Near each end wall of a half-round meat trough of 160 mm radius, a paddle has to sweep floor and corner with a gap of 4 to 8 mm. It stands on a 32 mm shaft, in a groove 8.2 mm wide whose floor is 11 mm from the axis, skewed 30° to the shaft. From the paddle's centre line the end wall is 64 mm away along the shaft. On the other side a fixed 3 mm fin is centred 24 mm away and reaches in to 125 mm from the axis. The shaft's coupling and a wing screw, 37 mm toward the wall, must stay reachable by hand. A jam can put the full 75 N m on one paddle. It works in salt and fat; two per mixer, 3,000 a year.

The blade is lopsided: 62.5 mm toward the wall and 15.5 mm toward the fin, measured along the blade. At 30° skew that leaves 7.9 mm to the wall and about 7 mm to the fin.

A straight edge on a skew blade would not follow a round trough. The outer edge is an arc of 620 mm radius, 155 mm from the axis at the centre line, which keeps the gap between about 4.3 and 5 mm.

The root is 48 mm wide. Only beyond 70 mm from the axis does the blade reach out toward the wall, so fingers can get at the wing screw beneath it.

It is laser cut from 8 mm 304 plate, tumbled and welded into its groove. The full torque bends the root at about 150 MPa, against a yield of 205 MPa. Outer corners are rounded to 5 mm.

The model, in FreeCAD:

```python
"""End paddle. It stands clear of the shaft's coupling, and its tip reaches over it to the end wall."""

import math
import FreeCAD as App
import Part
from FreeCAD import Vector

ROTOR_R, SKEW, BLADE = 155, 30, 8
ROOT_R = 11
ROOT_W = 48
END_SPAN = 78
END_HEEL = 15.5
END_TIP = 22
END_KNEE = 70
PADDLE_CORNER = 5
EDGE_R = ROTOR_R / math.sin(math.radians(SKEW)) ** 2  # a skew edge of this radius follows the trough


def edge_height(u):
    """Height of a paddle's outer edge at u from its root."""
    return ROTOR_R - EDGE_R + math.sqrt(EDGE_R**2 - u**2)


heel, tip, root = -END_HEEL, END_SPAN - END_HEEL, ROOT_W / 2
z = -BLADE / 2
heel_top = Vector(heel, edge_height(heel), z)
tip_top = Vector(tip, edge_height(tip), z)
outer_edge = Part.Arc(heel_top, Vector(0, ROTOR_R, z), tip_top).toShape()
sides = Part.makePolygon([
    tip_top,
    Vector(tip, edge_height(tip) - END_TIP, z),
    Vector(root, END_KNEE, z),
    Vector(root, ROOT_R, z),
    Vector(-root, ROOT_R, z),
    Vector(heel, END_KNEE, z),
    heel_top,
])
paddle = Part.Face(Part.Wire([outer_edge] + sides.Edges)).extrude(Vector(0, 0, BLADE))
corners = [
    e for e in paddle.Edges
    if e.BoundBox.ZLength > BLADE / 2 and e.CenterOfMass.y > ROOT_R + 1
]
paddle = paddle.makeFillet(PADDLE_CORNER, corners)

result = paddle
Part.show(result)
```
